- Fork that carries a robot's wrist and its two motors.
- Datum: wrist axis at the forearm's axis; x forward, y sideways, z up.
- Wrist: 48 wide, radius 44; its 76 mm collar reaches 70 mm out and swings ±120°.
- Wrist reducer, put in from outside onto a seat at y +32: diameter 80, flange 14, twelve M3 on 74; 66 mm seal inside it. Shaft carrier opposite: same seat, six M3.
- Rear joint at x −270: 38 mm pilot recess 3.5 deep, six M5 on 49, 4 mm dowel 35 below; 175 N m in work, up to 700 in an overrun.
- Motors, 40 square and 90 long, lie across at x −120 and −189, on 44 × 64 plates at y +43 and −43; four M3 each, on 24 × 53.
- Covers at y ±46: M3 at (−233,±29), (−154,±36.5), (−27,±37.5).
- On top, z 45.5: M12 × 1 socket at x −225, M5 air port at −194.
- 13 mm harness from behind. IP65; 1,000 yearly.

Two motors and a harness inside a closed beam call for a cored casting: A356 in T6, poured in sand, with walls of 5 mm above and below and 10 mm beside the motors.

A window 130 × 44 mm through both sides lets the 40 mm motors lie across. Their plates sit in pockets 3 mm deep.

The fork's two bosses are faced at y = ±25, 1 mm from the wrist. The web between the cheeks ends in a convex curve of radius 75. At 120° the collar's corner lies about 67 mm behind the axis and 42 mm up; a flat end at the web's crest, 62 mm back, would foul it.

At the rear a 3 mm spigot centres the joint. The six M5 see 4 × 175 / (6 × 0.049) = 2.4 kN each in work; an overrun could bring four times that, which is to be tested. A 28 mm hole in the 11 mm web takes a bush for the harness. Solid bosses under the top face give the socket and air port their threads.

CAD program (CadQuery, mm):

```python
"""Forearm. The origin lies on the forearm's axis, 430 behind the wrist axis: the brief's x is this x less 430."""

import math
import cadquery as cq

J5_X = 430  # elbow to wrist centre
WALL, STOCK, DRAFT, PRINT = 5.5, 2, 1.5, 22  # cast wall, machining stock, degrees, length of a core print
LEAD_IN = 0.5
PILOT_PLAY = 0.04
TIGHT = 0.02
PITCH, FINE = {3: 0.5, 5: 0.8}, 1  # coarse threads; the fittings' fine one
DRILL_POINT = 140


def tangents(circles):
    """For each circle (x, y, radius), the direction square to the string that runs on to the next one."""
    pairs = zip(circles, [*circles[1:], circles[0]])
    return [math.atan2(y1 - y0, x1 - x0) - math.acos((r0 - r1) / math.hypot(x1 - x0, y1 - y0)) for (x0, y0, r0), (x1, y1, r1) in pairs]


def outline(circles, on, grow=0):
    """The wire of a string laid anticlockwise round circles (x, y, radius) on a workplane; a negative radius is a hollow corner."""
    angles = tangents(circles)
    for i, (x, y, r) in enumerate(circles):
        start, end = angles[i - 1], angles[i]
        sweep = (end - start) % math.tau - (math.tau if r < 0 else 0)
        first, middle, last = [(x + (r + grow) * math.cos(a), y + (r + grow) * math.sin(a)) for a in (start, start + sweep / 2, end)]
        on = on.lineTo(*first) if i else on.moveTo(*first)
        on = on.threePointArc(middle, last)
    return on.close()


def oblong(x0, x1, y0, y1, r):
    """The corner circles of a rounded rectangle."""
    return (x0 + r, y0 + r, r), (x1 - r, y0 + r, r), (x1 - r, y1 - r, r), (x0 + r, y1 - r, r)


def drafted(circles, half, grow=0):
    """An outline on the parting plane, drawn both ways with the foundry's draft."""
    return outline(circles, cq.Workplane("XZ"), grow).extrude(half, taper=DRAFT).mirror("XZ", union=True)


def section(x, high, half, n, lean):
    """A full oval across X: high each way along Z, half each way along Y. n: 2 an ellipse, 6 nearly square. It leans in from the parting, Y = 0."""
    fine = []
    for k in range(401):
        c, s = math.cos(k * math.pi / 400), math.sin(k * math.pi / 400) * (k < 400)
        rise = half * s ** (2 / n)
        fine.append(cq.Vector(x, -rise, (high - lean * rise) * math.copysign(abs(c) ** (2 / n), c)))
    run = [0]
    for a, b in zip(fine, fine[1:]):
        run.append(run[-1] + (b - a).Length)
    points = [fine[0]]
    for k in range(1, 16):
        s = run[-1] * k / 16
        i = sum(r <= s for r in run) - 1
        points.append(fine[i] + (fine[i + 1] - fine[i]) * ((s - run[i]) / (run[i + 1] - run[i])))
    points.append(fine[-1])
    ways = [cq.Vector(0, -way, -lean).normalized() * (run[-1] / 16) for way in (1, -1)]
    edge = cq.Edge.makeSpline(points, tangents=ways, parameters=list(range(17)), scale=False)
    return cq.Wire.assembleEdges([edge, edge.mirror("XZ")])


def even(rows, count=16):
    """Rows at even steps, on curves that pass through the given ones and never overshoot them."""
    steps = [math.hypot(b[0] - a[0], max(abs(v - u) for u, v in zip(a[1:3], b[1:3]))) for a, b in zip(rows, rows[1:])]
    rates = [[(v - u) / h for u, v in zip(a, b)] for a, b, h in zip(rows, rows[1:], steps)]
    slopes = [rates[0], *([2 * p * q / (p + q) if p * q > 0 else 0 for p, q in zip(a, b)] for a, b in zip(rates, rates[1:])), rates[-1]]
    out = []
    for i in range(count):
        s, k = i * sum(steps) / (count - 1), 0
        while k < len(steps) - 1 and s > steps[k]:
            s, k = s - steps[k], k + 1
        t, h = s / steps[k], steps[k]
        out.append([(1 + 2 * t) * (1 - t) ** 2 * a + t * (1 - t) ** 2 * h * p + t * t * (3 - 2 * t) * b + t * t * (t - 1) * h * q for a, b, p, q in zip(rows[k], rows[k + 1], slopes[k], slopes[k + 1])])
    return out


def sculpted(rows, wall=0):
    """A smooth body along X through rows (x, high, half, n), parted on Y = 0. With wall: the room inside it."""
    rows = even([(x, high - wall, half - wall, n) for x, high, half, n in rows])
    lean = lambda n: math.tan(math.radians(DRAFT)) * min(n - 2, 1)  # a round section has its own draft
    return cq.Solid.makeLoft([section(*row, lean(row[3])) for row in rows])


def facing(at, way):
    """The workplane through a point that looks along an axis."""
    return cq.Workplane(cq.Plane(at, (0, 1, 0) if way[0] else (1, 0, 0), way))


def turned(profile, places):
    """Bodies of revolution about the normal at a workplane's points, through (diameter, height) corners."""
    body = cq.Workplane("XZ").polyline([(d / 2, z) for d, z in profile]).close().revolve(360, (0, 0, 0), (0, 1, 0)).val()
    return places.eachpoint(lambda place: body.moved(place), True)


def holes(places, d, depth, drill, drilled):
    """Holes of one size and depth; the drill's full diameter goes on to drilled."""
    tip = drilled + drill / 2 / math.tan(math.radians(DRILL_POINT / 2))
    return turned([(0, -tip), (drill, -drilled), (drill, -depth), (d, -depth), (d, 0), (0, 0)], places)


def threads(places, size, depth, fine=False):
    pitch = FINE if fine else PITCH[size]
    return holes(places, size, depth, round(size - pitch, 1), depth + 2 * pitch)


def bore(places, d, depth, lead):
    """Round seats with a flat floor and a lead-in chamfer."""
    return turned([(0, -depth), (d, -depth), (d, -lead), (d + 2 * lead, 0), (0, 0)], places)


def belt_centres(driver, driven, length, pitch=3):
    """The distance between two pulleys, given by their teeth."""
    free = length - (driver + driven) * pitch / 2
    return (free + math.sqrt(free**2 - 2 * ((driven - driver) * pitch / math.pi) ** 2)) / 4


MARK_WIDTH, MARK_DEPTH = 3, 1.5
CABLE_HOLE = 28
REDUCER_D, REDUCER_FLANGE, REDUCER_CIRCLE, REDUCER_SCREWS = 80, 14, 74, 12

JOINT_X = 160
JOINT_PILOT = (38, 3)
JOINT_CIRCLE = 49
JOINT_DOWEL = (4, 10)
FORE_ROWS = [(150, 45, 45.5, 2.5), (JOINT_X, 45, 46, 2.6), (185, 46, 54, 3.4), (230, 47, 62, 4), (350, 46, 66, 4.5), (J5_X, 45, 70, 8)]
FORE_Y, FORE_INSIDE_Y, FORE_GAP_Y, FORE_BOSS_Y, FORE_BOSS_R = 46, 36, 39.5, 25, 44
FORE_THROAT = (J5_X - 137, 0, 75)  # the convex end of the fork's gap
FORE_GAP = ((FORE_THROAT[0], 0, -FORE_THROAT[2]), (352, -62, 4), (J5_X + 55, -58, 8), (J5_X + 55, 58, 8), (352, 62, 4))
FORE_WINDOW = oblong(204, 334, -22, 22, 5)
FORE_COVER_SPOTS = ((197, 29), (197, -29), (276, 36.5), (276, -36.5), (403, 37.5), (403, -37.5))
PLATE_SINK = 3  # the J5 pulley then runs 1 clear of its reducer
J5_MOTOR_X = J5_X - belt_centres(24, 36, 330)
J6_MOTOR_X = J5_X - belt_centres(24, 22, 447)
J5_SEAT_Y = FORE_Y - REDUCER_FLANGE
USER_SOCKET_X, USER_AIR_X, USER_SEAT_Z, USER_BOSS = 205, 236, 45.5, 8
FORE_WEB = 11
CARRIER_SCREWS = 6
J5_DRIVE_SEAL_D = 66


def forearm_outside():
    body = sculpted(FORE_ROWS)
    # The nose is the last section turned about the wrist axis.
    end = cq.Workplane(obj=body).faces(">X").val()
    upper_half = end.intersect(cq.Solid.makeBox(200, 200, 200, cq.Vector(J5_X - 100, -100, 0))).Faces()[0]
    nose = cq.Solid.revolve(upper_half, 180, cq.Vector(J5_X, 0, 0), cq.Vector(J5_X, 1, 0))
    # Both cover faces
    between = cq.Workplane("XY", origin=(JOINT_X - JOINT_PILOT[1] - 3, 0, 0)).box(400, 2 * FORE_Y, 200, centered=(False, True, True))
    return cq.Workplane(obj=body).union(nose).intersect(between)


def forearm_core():
    room = ((JOINT_X + FORE_WEB + 8, -55, 8), (FORE_THROAT[0], 0, FORE_THROAT[2] - WALL), (JOINT_X + FORE_WEB + 8, 55, 8))
    core = cq.Workplane(obj=sculpted(FORE_ROWS, 5)).intersect(
        outline(room, cq.Workplane("XZ", origin=(0, FORE_INSIDE_Y, 0))).extrude(2 * FORE_INSIDE_Y)
    )
    for x, d in ((USER_SOCKET_X, 22), (USER_AIR_X, 12)):
        core = core.cut(cq.Workplane("XY", origin=(x, 0, USER_SEAT_Z)).circle(d / 2).extrude(-USER_BOSS))
    cable_hole = cq.Workplane("YZ", origin=(JOINT_X + 15, 0, 0)).circle(CABLE_HOLE / 2).extrude(-(18 + PRINT))
    return core.union(drafted(FORE_WINDOW, FORE_Y + PRINT, 1)).union(cable_hole)


def forearm_gap():
    gap = drafted(FORE_GAP, FORE_GAP_Y)
    # The bosses' rims have a chamfer of 0.5; the wrist turns 1 from each face
    boss = [(0, FORE_BOSS_Y), (2 * (FORE_BOSS_R - LEAD_IN), FORE_BOSS_Y), (2 * FORE_BOSS_R, FORE_BOSS_Y + LEAD_IN), (2 * FORE_BOSS_R, FORE_Y), (0, FORE_Y)]
    for side in (-1, 1):
        gap = gap.cut(turned(boss, facing((J5_X, 0, 0), (0, side, 0))))
    return gap


result = forearm_outside().cut(forearm_core()).cut(forearm_gap())

# Both sides: wrist bore, motor plate, cover screws
for side, motor_x, screws in ((-1, J6_MOTOR_X, CARRIER_SCREWS), (1, J5_MOTOR_X, REDUCER_SCREWS)):
    way = (0, side, 0)
    seat = (J5_X, side * J5_SEAT_Y, 0)
    result = (
        result.cut(bore(facing((J5_X, side * FORE_Y, 0), way), REDUCER_D, REDUCER_FLANGE, 0.3))
        .cut(bore(facing(seat, way), J5_DRIVE_SEAL_D, J5_SEAT_Y - FORE_BOSS_Y + STOCK + 1, 0.3))
        .cut(threads(facing(seat, way).polarArray(REDUCER_CIRCLE / 2, 180 / screws, 360, screws), 3, 8))
        .cut(outline(oblong(-25, 25, -33, 33, 5.5), facing((motor_x, side * FORE_Y, 0), way)).extrude(-PLATE_SINK))
        .cut(threads(facing((motor_x, side * (FORE_Y - PLATE_SINK), 0), way).rarray(24, 53, 2, 2), 3, 8.5))
        # blind; through the fork's cheeks
        .cut(threads(facing((0, side * FORE_Y, 0), way).pushPoints(FORE_COVER_SPOTS[:4]), 3, 6.5))
        .cut(threads(facing((0, side * FORE_Y, 0), way).pushPoints(FORE_COVER_SPOTS[4:]), 3, 7.5))
    )

# The joint to the extension: a chamfered pilot left standing on its shoulder, screws and a dowel
pilot_d, pilot_height = JOINT_PILOT[0] - PILOT_PLAY, JOINT_PILOT[1]
top = pilot_height + 3 * STOCK
spigot = [(pilot_d, 0), (112, 0), (112, top), (0, top), (0, pilot_height), (pilot_d - 2 * LEAD_IN, pilot_height), (pilot_d, pilot_height - LEAD_IN)]
dowel_d = JOINT_DOWEL[0]
result = (
    result.cut(turned(spigot, facing((JOINT_X, 0, 0), (-1, 0, 0))))
    .cut(threads(facing((JOINT_X, 0, 0), (-1, 0, 0)).polarArray(JOINT_CIRCLE / 2, 30, 360, 6), 5, 13))
    .cut(holes(facing((JOINT_X, 0, -35), (-1, 0, 0)), dowel_d - TIGHT, 6, dowel_d - 0.2, 7))
)

# The user's socket and air port
for x, seat_d, size, fine in ((USER_SOCKET_X, 24, 12, True), (USER_AIR_X, 12, 5, False)):
    result = result.cut(cq.Workplane("XY", origin=(x, 0, USER_SEAT_Z)).circle(seat_d / 2).extrude(3))
    result = result.cut(threads(facing((x, 0, USER_SEAT_Z), (0, 0, 1)), size, 10.5, fine))

# J5's zero mark, a notch that runs out over the boss's edge
mark = cq.Workplane("XY", origin=(J5_X, FORE_BOSS_Y + 1.5, FORE_BOSS_R - MARK_DEPTH)).slot2D(9 + MARK_WIDTH, MARK_WIDTH, 90).extrude(2 * MARK_DEPTH)
result = result.cut(mark)
```
